A wheeled compressor of 25.5 kg rests at the front on two wheels and at the back on this part, which hangs under the tank's domed bottom. Taking the floor and the tank's upright axis as datum, the dome's lowest point is 51 mm up; its outside radius is 275 mm, rounding off at 56 mm to a 315 mm wall that begins 132 mm up. Two rubber pads, 40 mm long and made to clip round the part, must sit 117 mm behind the axis and 99 mm to either side, with 5 mm of rubber beneath. About half the weight rests here, three times as much on a kerb, on wet floors; 30,000 a year.

The pads must stand wide for stability, yet the dome is only within easy reach further in. So a flat strap, 40 mm wide and 3 mm thick, runs along the floor, and its ends turn up into legs that lean inwards at 37° from upright.

Each acute corner is made as two bends, 64° and 63°, with 3 mm between them. The legs are cut at a slant, because the dome rises towards the rear, and end in 10 mm tabs for welding.

A kerb bump puts about 190 N on each pad, 40 mm inside the corner. Taken as a free arm, the 40 × 3 mm section sees 7.6 Nm / 60 mm³ = 127 MPa, below the 235 MPa yield of S235.

The legs lean in over the strap and leave no room for a press brake's punch, so a progressive die cuts and forms the part. Powder coating follows welding.

CAD program (FreeCAD, mm):

```python
"""Strap foot. The origin is under the middle of the strap, 5 mm above the floor and 117 mm behind the tank's axis; +y points to the rear."""

import math

import FreeCAD as App
import Part
from FreeCAD import Vector

STRIP_T = 3  # brackets: thickness and inside bend radius
FOOT_X = 133.7
FOOT_W = 40

FOOT_BEND = 64
LEG_BEND = 63
LEG_SHORT, LEG_LONG = 73.1, 103.6
TAB_DEPTH = 10
TAB_R = 4

t = STRIP_T
inner, outer = t, 2 * t  # bend radii
lean = FOOT_BEND + LEG_BEND


def on_bend(centre, radius, angle):
    """The point of a bend in the side view, at an angle from its lowest point."""
    a = math.radians(angle)
    return centre + Vector(radius * math.sin(a), 0, -radius * math.cos(a))


def line(p, q):
    return Part.LineSegment(p, q).toShape()


def arc(p, q, r):
    return Part.Arc(p, q, r).toShape()


# Half of the foot with its two bends, drawn from the side
width = Vector(0, FOOT_W, 0)
start = Vector(0, -FOOT_W / 2, 0)
c1 = Vector(FOOT_X, -FOOT_W / 2, outer)
c2 = c1 + Vector(
    STRIP_T * math.cos(math.radians(FOOT_BEND)),
    0,
    STRIP_T * math.sin(math.radians(FOOT_BEND)),
)
profile = Part.Wire([
    line(start, on_bend(c1, outer, 0)),
    arc(on_bend(c1, outer, 0), on_bend(c1, outer, FOOT_BEND / 2), on_bend(c1, outer, FOOT_BEND)),
    line(on_bend(c1, outer, FOOT_BEND), on_bend(c2, outer, FOOT_BEND)),
    arc(on_bend(c2, outer, FOOT_BEND), on_bend(c2, outer, FOOT_BEND + LEG_BEND / 2), on_bend(c2, outer, lean)),
    line(on_bend(c2, outer, lean), on_bend(c2, inner, lean)),
    arc(on_bend(c2, inner, lean), on_bend(c2, inner, FOOT_BEND + LEG_BEND / 2), on_bend(c2, inner, FOOT_BEND)),
    line(on_bend(c2, inner, FOOT_BEND), on_bend(c1, inner, FOOT_BEND)),
    arc(on_bend(c1, inner, FOOT_BEND), on_bend(c1, inner, FOOT_BEND / 2), on_bend(c1, inner, 0)),
    line(on_bend(c1, inner, 0), start + Vector(0, 0, t)),
    line(start + Vector(0, 0, t), start),
])
half = Part.Face(profile).extrude(width)

# Leaning leg with a slanted end
along = Vector(math.cos(math.radians(lean)), 0, math.sin(math.radians(lean)))
inward = Vector(-math.sin(math.radians(lean)), 0, math.cos(math.radians(lean)))
corner = on_bend(c2, outer, lean)
a = corner + along * LEG_SHORT
b = corner + width + along * LEG_LONG
leg = Part.Face(Part.makePolygon([corner + width, corner, a, b, corner + width])).extrude(inward * t)

# Tab folded back along the slanted end, drawn across the fold
edge = a - b
outward = inward.cross(edge)
outward.normalize()
s = math.sqrt(0.5)


def on_tab(u, v):
    """The point of the tab's section at the long side of the leg."""
    return b + outward * u + inward * v


section = Part.Wire([
    line(on_tab(0, 0), on_tab(0, t)),
    arc(on_tab(0, t), on_tab(outer * s, outer * s - inner), on_tab(outer, -inner)),
    line(on_tab(outer, -inner), on_tab(outer, -inner - TAB_DEPTH)),
    line(on_tab(outer, -inner - TAB_DEPTH), on_tab(inner, -inner - TAB_DEPTH)),
    line(on_tab(inner, -inner - TAB_DEPTH), on_tab(inner, -inner)),
    arc(on_tab(inner, -inner), on_tab(inner * s, inner * s - inner), on_tab(0, 0)),
])
tab = Part.Face(section).extrude(edge)
corners = [
    e for e in tab.Edges
    if (e.Vertexes[-1].Point - e.Vertexes[0].Point).cross(outward).Length < 1e-5
]
tab = tab.makeFillet(TAB_R, corners)

half = half.fuse(leg).fuse(tab).removeSplitter()
result = half.fuse(half.mirror(Vector(0, 0, 0), Vector(1, 0, 0))).removeSplitter()
Part.show(result)
```
